A small cabinet over a resin tank is a welded cube frame with a door in front. This part is the frame's front member, needed once below the door and once above it.

- Origin: the left outer front corner; x along the part, y to the rear, z toward the door opening.
- The frame is 450 mm wide. At both ends the part meets a side member of 30 x 30 x 2 steel tube at a right angle, in the same plane.
- Posts of the same tube stand on its ends.
- The door turns on an M5 shoulder screw above and one below, both 54.5 mm from the frame's right outer side and 10 mm behind the front.
- Someone may lean on it with 500 N.
- The frame is painted after welding; the pivots must stay replaceable.
- 240 a year.

Upper and lower members differ only in being turned over, so one part can serve both. Turned over, the right-hand pivot falls on the left of the part. I therefore put a hole at each end, at x 54.5 and 395.5, both 10 mm behind the front. Each frame member uses one of them.

The section follows the neighbours: 30 x 30 x 2 tube in S235, mitred at 45° at both ends. Mitres close the tube ends and let the ring be welded flush. Between posts 390 mm apart, 500 N gives 49 N m on a section modulus of 1865 mm³, or 26 MPa.

A 2 mm wall is too thin for a lasting M5 thread. The holes are therefore 7 mm, for flush rivet nuts set after painting, through the wall facing the door only. A worn nut can be drilled out and replaced. The tube is sawn, then drilled in a jig.

The part in CadQuery (millimetres):

```python
"""Box door rail."""

import cadquery as cq

RIVET_NUT = {4: (6, 3, 8), 5: (7, 3.5, 9)}  # flush rivet nuts, in tube: hole, and the depths between which the thread lies
WIDTH = 1600
MAIN = 1150
BAY = WIDTH - MAIN
BOX_TUBE = 30
TUBE_WALL = 2
TUBE_R = 3
HINGE_IN, HINGE_BACK = 24.5, 10  # pivot from the post and from the front face


def tube(length, size):
    """Square tube along x, mitred at both ends; the mitres leave the side at y = 0 long."""
    bore_size = size - 2 * TUBE_WALL
    bore = (
        cq.Workplane("XY", origin=(0, TUBE_WALL, TUBE_WALL))
        .box(length, bore_size, bore_size, centered=False)
        .edges("|X")
        .fillet(TUBE_R - TUBE_WALL)
    )
    waste = (
        cq.Workplane("XY", origin=(0, 0, -1))
        .polyline([(-1, -1), (size + 1, size + 1), (-1, size + 1)])
        .close()
        .polyline([(length + 1, -1), (length - size - 1, size + 1), (length + 1, size + 1)])
        .close()
        .extrude(size + 2)
    )
    return (
        cq.Workplane("XY")
        .box(length, size, size, centered=False)
        .edges("|X")
        .fillet(TUBE_R)
        .cut(bore)
        .cut(waste)
    )


holes = (
    cq.Workplane("XY", origin=(0, 0, BOX_TUBE))
    .pushPoints([(x, HINGE_BACK) for x in (BOX_TUBE + HINGE_IN, BAY - BOX_TUBE - HINGE_IN)])
    .circle(RIVET_NUT[5][0] / 2)
    .extrude(-TUBE_WALL)
)

result = tube(BAY, BOX_TUBE).cut(holes)
```
